Upper link of a bending robot leg, between a driven hip and a free knee.

- Datum: hip axis on the link's inboard face; x toward the knee, z outboard.
- Hip shaft: a 14 mm hexagonal key reaching z = 2.8, its corner toward the knee cut off 7.3 from the axis, with an M3 thread in its end. Round it, the inner ring of a 17 x 23 bearing ends at z = -0.4.
- Knee axis at x = 60. Flanged bearing 12 x 18 x 4 from z = 3.8 to 7.8, its 19.5 x 0.8 flange outboard. Second bearing 3 x 8 x 4 from z = -0.8 to 3.2. A 4 mm spacer tube runs through the first to the inner ring of the second.
- Room: hip housing at z = -0.8, shank at z = 8.2. The shank's journal, round the spacer tube, fills the first knee bearing's bore down to z = 5.
- Loads: 0.4 N m from the servo; up to 1.6 N m of sideways bending from a knock.
- 1,600 a year.

Between housing and shank there is room for a 7 mm plate, and sideways bending wants all of it. The outline runs from 30 mm across at the hip to 24 mm at the knee. Windows save weight but leave two 2.5 mm edges and a 4.5 mm spine. At that section 1.6 N m gives about 21 MPa, well under PLA's 50.

The socket has crush ribs on its flats, so the key has no play. A 1.4 mm floor stops on the key's end, and the screw head sits in an 8 mm well. A 0.4 mm shoulder, 18.6 mm across, faces the inner ring only.

At the knee, the two bearings sit on either side of a 1.4 mm web that domes up into the larger one's bore. That fits both into the plate. The flange stops one ring and the web stops the other.

It prints on its outboard face, with supports in the screw well and under the web, where no ring bears. Six small holes circle the hub.

The part in build123d (millimetres):

```python
"""Thigh. Origin: hip axis on the inboard face."""

import math
from build123d import *

THIGH = 60
PRESS, SLIP, LEAD_IN, EDGE = 0.08, 0.2, 0.4, 0.8
CRUSH_D = 1.2
SEAT_RIBS = 8
PILOT_2 = 1.6
CLEAR_3 = 3.3
HIP_BEARING = (17, 23, 4)
KNEE_BEARING = (12, 18, 4)
BACK_BEARING = (3, 8, 4)
KNEE_FLANGE = (19.5, 0.8)
SHOULDER, SHOULDER_H = 1.6, 0.4  # on the diameter, so that it touches one ring only
KEY, KEY_CUT, KEY_L, HUB_FLOOR = 14, 7.3, 2.8, 1.4  # the hexagon that drives the thigh
LINK_T, KNEE_GAP = 7, KNEE_FLANGE[1] + SHOULDER_H
HUB_D, KNEE_D, HUB_HOLE, HUB_PCD = 30, 24, 8, 23.5
CHORD, SPINE, BRACE, BRACE_AT, BRACE_ANGLE, HUB_RING, KNEE_RING = 2.5, 4.5, 4, 38, 42, 19.5, 14.5
KNEE_SPACER = (3.1, 4, 12)
WEB_T = 1.4
WEB_Z = LINK_T + KNEE_GAP + LINK_T - KNEE_SPACER[2]  # where the spacer meets the back bearing, from the thigh's inboard face
LOW = (Align.CENTER, Align.CENTER, Align.MIN)
HIGH = (Align.CENTER, Align.CENTER, Align.MAX)
SIDES = (-1, 1)
FLIP = Rot(180, 0, 0)


def turned(*points):
    """The half section of a round piece, as (diameter, z) corners."""
    with BuildSketch(Plane.XZ, mode=Mode.PRIVATE) as section:
        with BuildLine():
            Polyline(*[(d / 2, z) for d, z in points], close=True)
        make_face()
    return section.sketch


def crush_rib(length):
    """Stands on z = 0; the ring comes over its tapered end"""
    with BuildPart(mode=Mode.PRIVATE) as rib:
        revolve(turned((0, 0), (CRUSH_D, 0), (CRUSH_D, length - CRUSH_D / 2), (CRUSH_D / 2, length), (0, length)))
    return rib.part


def in_seat(diameter, start=0):
    return PolarLocations((diameter - PRESS + CRUSH_D) / 2, SEAT_RIBS, start)


def key_outline(play=0):
    """A hexagon without the corner that points to the knee, so that a thigh goes on one way only."""
    with BuildSketch(mode=Mode.PRIVATE) as key:
        RegularPolygon((KEY + play) / 2, 6, major_radius=False)
        with Locations((KEY_CUT + play / 2, 0)):
            Rectangle(KEY, KEY, align=(Align.MIN, Align.CENTER), mode=Mode.SUBTRACT)
    return key.sketch


def thigh_outline(inset=0):
    hub, knee = HUB_D / 2 - inset, KNEE_D / 2 - inset
    lean = math.asin((hub - knee) / THIGH)
    a, b = (hub * math.sin(lean), hub * math.cos(lean)), (THIGH + knee * math.sin(lean), knee * math.cos(lean))
    with BuildSketch(mode=Mode.PRIVATE) as outline:
        with BuildLine():
            Line(a, b)
            ThreePointArc(b, (THIGH + knee, 0), (b[0], -b[1]))
            Line((b[0], -b[1]), (a[0], -a[1]))
            ThreePointArc((a[0], -a[1]), (-hub, 0), a)
        make_face()
    return outline.sketch


seat, back = KNEE_BEARING[1] + SLIP, BACK_BEARING[1] + SLIP
floor = LINK_T + KNEE_FLANGE[1] - KNEE_BEARING[2] - 3 * SHOULDER_H
with BuildPart() as thigh:
    extrude(thigh_outline(), amount=LINK_T, dir=(0, 0, 1))
    chamfer(thigh.edges().group_by(Axis.Z)[-1], EDGE)
    chamfer(thigh.edges().group_by(Axis.Z)[0], 0.3)
    with BuildSketch() as truss:
        add(thigh_outline(CHORD))
        Circle(HUB_RING, mode=Mode.SUBTRACT)
        with Locations((THIGH, 0)):
            Circle(KNEE_RING, mode=Mode.SUBTRACT)
            Rectangle(2 * THIGH, SPINE, mode=Mode.SUBTRACT)
        with Locations((BRACE_AT, 0)):
            for way in SIDES:
                Rectangle(20, BRACE, rotation=way * BRACE_ANGLE, align=(Align.MAX, Align.CENTER), mode=Mode.SUBTRACT)
        fillet(truss.vertices(), 0.5)
    extrude(amount=LINK_T, mode=Mode.SUBTRACT)
    with Locations((0, 0, KEY_L + HUB_FLOOR)):
        Cylinder(HUB_HOLE / 2, LINK_T, align=LOW, mode=Mode.SUBTRACT)
    with PolarLocations(HUB_PCD / 2, 6, 30):
        Cylinder(PILOT_2 / 2, LINK_T, align=LOW, mode=Mode.SUBTRACT)
    # Shoulder for the hip bearing, and the socket for the key with two ribs on each flat. Its floor stops on the key,
    # so the screw's clamp does not pass through the balls
    Cylinder((HIP_BEARING[0] + SHOULDER) / 2, SHOULDER_H, align=HIGH)
    extrude(key_outline(SLIP), amount=KEY_L, both=True, mode=Mode.SUBTRACT)
    with Locations(Pos(0, 0, KEY_L) * FLIP), PolarLocations((KEY - PRESS + CRUSH_D) / 2, 6, 30), GridLocations(0, 4, 1, 2):
        add(crush_rib(KEY_L))
    Cylinder(CLEAR_3 / 2, LINK_T, align=LOW, mode=Mode.SUBTRACT)
    # Seats of the knee's F6701 and 693 bearings, on the two sides of a dished web
    for section in (turned((0, 0), (back + 2 * LEAD_IN, 0), (back, LEAD_IN), (back, WEB_Z), (back - SHOULDER, WEB_Z), (back - SHOULDER, LINK_T), (0, LINK_T)),
                    turned((0, WEB_Z + WEB_T), (back + 1, WEB_Z + WEB_T), (KNEE_BEARING[0], floor), (seat, floor), (seat, LINK_T - LEAD_IN), (seat + 2 * SLIP, LINK_T), (0, LINK_T))):
        revolve(Pos(THIGH, 0) * section, axis=Axis((THIGH, 0, 0), (0, 0, 1)), mode=Mode.SUBTRACT)
    with Locations((THIGH, 0, floor)), in_seat(KNEE_BEARING[1]):
        add(crush_rib(LINK_T - floor))
    with Locations(Pos(THIGH, 0, WEB_Z) * FLIP), in_seat(BACK_BEARING[1]):
        add(crush_rib(WEB_Z - LEAD_IN))

result = thigh.part
```
